In a 24 V brushed motor, current has to pass through an insulating plate, from a supply lead on one side to a brush's terminal on the other.

- The plate is 2.5 mm thick with a 6.0 mm hole. A 0.61 mm metal bracket with a 6.4 mm hole lies on its lead side.
- Lead side: a 1 mm thick ring tag seats 7.5 mm from the plate.
- Far side: a 0.8 mm ring tag and a 0.91 mm copper terminal are stacked together, clear of the plate.
- All eyes are for M4. The terminals all use M4 × 6 screws.
- Current: 39 A, and 100 A for 10 s.
- Tightening either screw must not turn the part in the plate, and the joints must not loosen as the plastic creeps.
- 8,000 a year, four to a motor.

I turn it from free-cutting brass, which conducts well and taps cleanly. One M4 thread runs right through, 10.6 mm long. The two screws enter by 5.0 and 4.3 mm, so their tips never meet.

An 8 mm head sits on the bracket and brings the lead's tag to its level. The shank stands 0.6 mm proud of the plate on the other side. Both stacks are therefore clamped metal on metal, and creep in the plastic can't slacken them.

The shank is 6.08 mm across for the 6.0 mm hole, and a straight knurl, pressed 0.15 mm deep into it, bites into the plate to take the screws' torque. The model leaves the knurl out. Its crests rise by 0.15 mm at most, to 6.38 mm across, so they still pass the bracket's 6.4 mm hole.

The shank is the narrowest path for current: π/4 × (6.08² − 4²) = 16.5 mm². At 100 A that is 6 A/mm², harmless for ten seconds.

The model, in build123d:

```python
"""Terminal post. Tapped through: the lead's tag is screwed to its head, the 0.8 mm tag and the copper terminal to its shank, metal on metal.

z runs along the post, from the lead's side to the far side; the plate lies from z = 120.5 to 123.

A straight knurl, pressed 0.15 mm deep into the shank and not drawn here, takes the torque of both screws."""

from math import hypot
from build123d import *

REAR_BEARING_Z = 123
SHIELD_HUB_Z = REAR_BEARING_Z
CARRIER_T = 2.5
CARRIER_Z = SHIELD_HUB_Z - CARRIER_T
HOLDER_T = 0.61
POST_D = 8
POST_SHANK_D = 6
POST_PROUD = 0.6
POST_M = 4
LEAD_TAG = (1, 5.6, 12, 0.5)
LEAD_Z = 112.5
POST_Z = (LEAD_Z + LEAD_TAG[0] / 2, SHIELD_HUB_Z + POST_PROUD)
POST_PROFILE = [
    (POST_M, POST_Z[0]), (POST_D, POST_Z[0], 0.3), (POST_D, CARRIER_Z - HOLDER_T), (POST_SHANK_D + 0.08, CARRIER_Z - HOLDER_T),
    (POST_SHANK_D + 0.08, POST_Z[1], 0.2), (POST_M, POST_Z[1])]


def chamfered(profile):
    """The corners (diameter, station) of a closed profile, with its chamfers cut."""
    corners = []
    for k, (d, z, *size) in enumerate(profile):
        for other in (profile[k - 1], profile[(k + 1) % len(profile)]) if size else ():
            share = size[0] / hypot((other[0] - d) / 2, other[1] - z)
            corners.append((d + (other[0] - d) * share, z + (other[1] - z) * share))
        if not size:
            corners.append((d, z))
    return corners


def half_section(profile):
    with BuildSketch(Plane.XZ) as section:
        Polygon(*[(d / 2, z) for d, z in chamfered(profile)], align=None)
    return section.sketch


profile = POST_PROFILE

with BuildPart() as piece:
    revolve(half_section(profile), Axis.Z)

result = piece.part
```
